A drone's satellite receiver stands on a thin mast above one of its arms. This part holds the mast on the arm.

- The arm is a level carbon tube, 40 mm outside, with a 1.5 mm wall. It must not be drilled or marked.
- The mast is a carbon tube, 6 mm outside. It stands upright, square to the arm, with its axis through the arm's axis. Its lower end is 25 mm above that axis.
- Mast, seat and receiver weigh about 60 g; the receiver's underside is 106 mm above the arm's axis.
- The mast must not turn round the arm under vibration, and its angle round the arm must be adjustable before tightening.
- The part can be slid on from the arm's open end.
- Outdoors, -20 to 60 °C, in rain.
- 100 a year.

The load is tiny, so the part is shaped by its grip on two tubes. I mill it from 6061 as one 12 mm thick profile, with all walls square to the plate. It is then anodised, because bare aluminium corrodes against carbon fibre in the rain.

A split ring, 46 mm outside and bored 40.05 mm, closes on the arm without drilling it. Below, a 14 mm wide lug has a 1.5 mm slit and one M3 screw, clear as far as the slit and tapped beyond. Loosened, the ring turns until the mast is upright.

Above, a 12 mm wide lug rises to 39 mm from the arm's axis. Its blind hole, 6.1 mm wide and 14 mm deep, leaves 0.1 mm for adhesive and stops at 25 mm, where the mast ends. About 5 mm of metal stays between the two bores, so the mast can't touch the arm tube. A lead-in at the mouth of each bore eases the tube in.

CAD program (build123d, mm):

```python
"""Mast clamp. Z runs along the arm's axis and Y up the mast; the origin is on the arm's axis, in one face of the clamp."""

from build123d import *

TUBE_D = 40
CLAMP_PLAY = 0.05
BOND_PLAY = 0.1
LEAD_IN = 0.5
CLEAR = {2: 2.4, 3: 3.4, 4: 4.5, 5: 5.5, 6: 6.6}
SLIT = 1.5
LUG_W, LUG_BLEND = 14, 3.2
MAST_D = 6
MAST_FOOT = 25
MAST_TOWER = 39
RING_L = 12
RING_SCREW = 27.3
RING_LUG = 31
TOP = (Align.CENTER, Align.CENTER, Align.MAX)


def lugged_ring(d, *lugs, blend=LUG_BLEND):
    """A ring's outside with lugs of (direction, reach, width), blended in."""
    with BuildSketch() as ring:
        Circle(d / 2)
        for angle, reach, width in lugs:
            Rectangle(reach, width, rotation=angle, align=(Align.MIN, Align.CENTER))
        ends = ring.edges().filter_by(GeomType.LINE).vertices()
        tips = [v for v in ends if Vector(v).length > d / 2 + 1]
        fillet([v for v in ends if v not in tips], blend)
        fillet([ring.vertices().sort_by_distance(v)[0] for v in tips], 1)
    return ring.sketch


def pinch(face, width, length=None):
    """The hole of an M3 pinch screw whose head bears on the plane face: clear as far as the slit, tapped beyond."""
    with BuildPart() as hole:
        with Locations(face):
            Cylinder(CLEAR[3] / 2, width / 2, align=TOP)
            Cylinder(3 / 2, length or width, align=TOP)
    return hole.part


def bore(face, d, depth, lead_in=LEAD_IN):
    """A flat-bottomed bore into the plane face, with its lead-in."""
    with BuildPart() as hole:
        with Locations(face):
            Cylinder(d / 2, depth, align=TOP)
            Cone(d / 2 - lead_in, d / 2 + lead_in, 2 * lead_in, align=TOP)
    return hole.part


def facing(at, way):
    return Plane(origin=at, z_dir=way)


def mast_clamp_outline():
    return lugged_ring(TUBE_D + 6, (90, MAST_TOWER, LUG_W - 2), (270, RING_LUG, LUG_W))


with BuildPart() as clamp:
    extrude(mast_clamp_outline(), RING_L)
    add(bore(Plane.XY.offset(RING_L), TUBE_D + CLAMP_PLAY, RING_L), mode=Mode.SUBTRACT)
    add(bore(facing((0, MAST_TOWER, RING_L / 2), (0, 1, 0)), MAST_D + BOND_PLAY, MAST_TOWER - MAST_FOOT), mode=Mode.SUBTRACT)
    add(pinch(facing((LUG_W / 2, -RING_SCREW, RING_L / 2), (1, 0, 0)), LUG_W), mode=Mode.SUBTRACT)
    with Locations((0, -RING_LUG, 0)):
        Box(SLIT, RING_LUG, 2 * RING_L + 2, mode=Mode.SUBTRACT)

result = clamp.part
```
